Some 3,000 vacuum gauges a year need a part that holds a removable feedthrough ring down on its O-ring, and that a technician can undo with a simple spanner at every cleaning. From the ring's back face (Ø24.5 with a 0.3 mm chamfer) as datum, the stainless tube around it has an M26 × 1 thread from 1 to 7 mm, where the tube ends and sprung contacts sweep across. A guard electrode on the axis carries a Ø15.5 flange between 6 and 7 mm up, which the part must pass over; overpressure in the tube pushes the ring outward with 370 N.

The load is modest and the thread gets used often, in stainless. A steel part could gall there, so I mould the collar in PBT with 30% glass; two side jaws form the thread.

It is 6.5 mm high and ends 0.5 mm below the tube's rim, out of the contacts' way. The lowest millimetre is a cone that leads into the thread and narrows to the ring's flat face. That leaves 5.5 mm of thread. Counting half of it as solid, 370 N over 215 mm² is 1.7 MPa.

The bore is Ø20.5 at the top, with draft. Two lugs 2 mm wide reach inward for the spanner. They stop at radius 8, so the collar passes over the guard's flange with 0.25 mm to spare.

The model, in OpenSCAD:

```openscad
// Threaded collar.

$fn = 96;

EDGE_BREAK = 0.3;
THREAD_D = 26;
RING_D = 24.5;
COLLAR_H = 6.5;
COLLAR_BORE = 20.5;
COLLAR_NOSE = 1;
LUG_W = 2;
LUG_R = 8;
DRAFT = 0.6;
eps = 0.01;

function lean(length, angle = DRAFT) = length * tan(angle);

// A spanner lug that narrows upward by its draft.
module lug() {
    size = [THREAD_D / 2 - LUG_R, LUG_W];
    foot = size + 2 * lean(eps) * [1, 1];
    head = size - 2 * lean(COLLAR_H + eps) * [1, 1];

    translate([(LUG_R + THREAD_D / 2) / 2, 0, -eps])
        linear_extrude(height = COLLAR_H + 2 * eps,
                       scale = [head[0] / foot[0], head[1] / foot[1]])
            square(foot, center = true);
}

// The collar's bore, with two lugs for the spanner.
module collar_room() {
    difference() {
        translate([0, 0, -eps])
            cylinder(h = COLLAR_H + 2 * eps,
                     r1 = COLLAR_BORE / 2 - lean(COLLAR_H + eps),
                     r2 = COLLAR_BORE / 2 + lean(eps));
        for (angle = [0, 180])
            rotate([0, 0, angle])
                lug();
    }
}

module collar() {
    difference() {
        rotate_extrude()
            polygon([
                [0, 0],
                [RING_D / 2 - EDGE_BREAK, 0],
                [THREAD_D / 2, COLLAR_NOSE],
                [THREAD_D / 2, COLLAR_H],
                [0, COLLAR_H]
            ]);
        collar_room();
    }
}

collar();
```
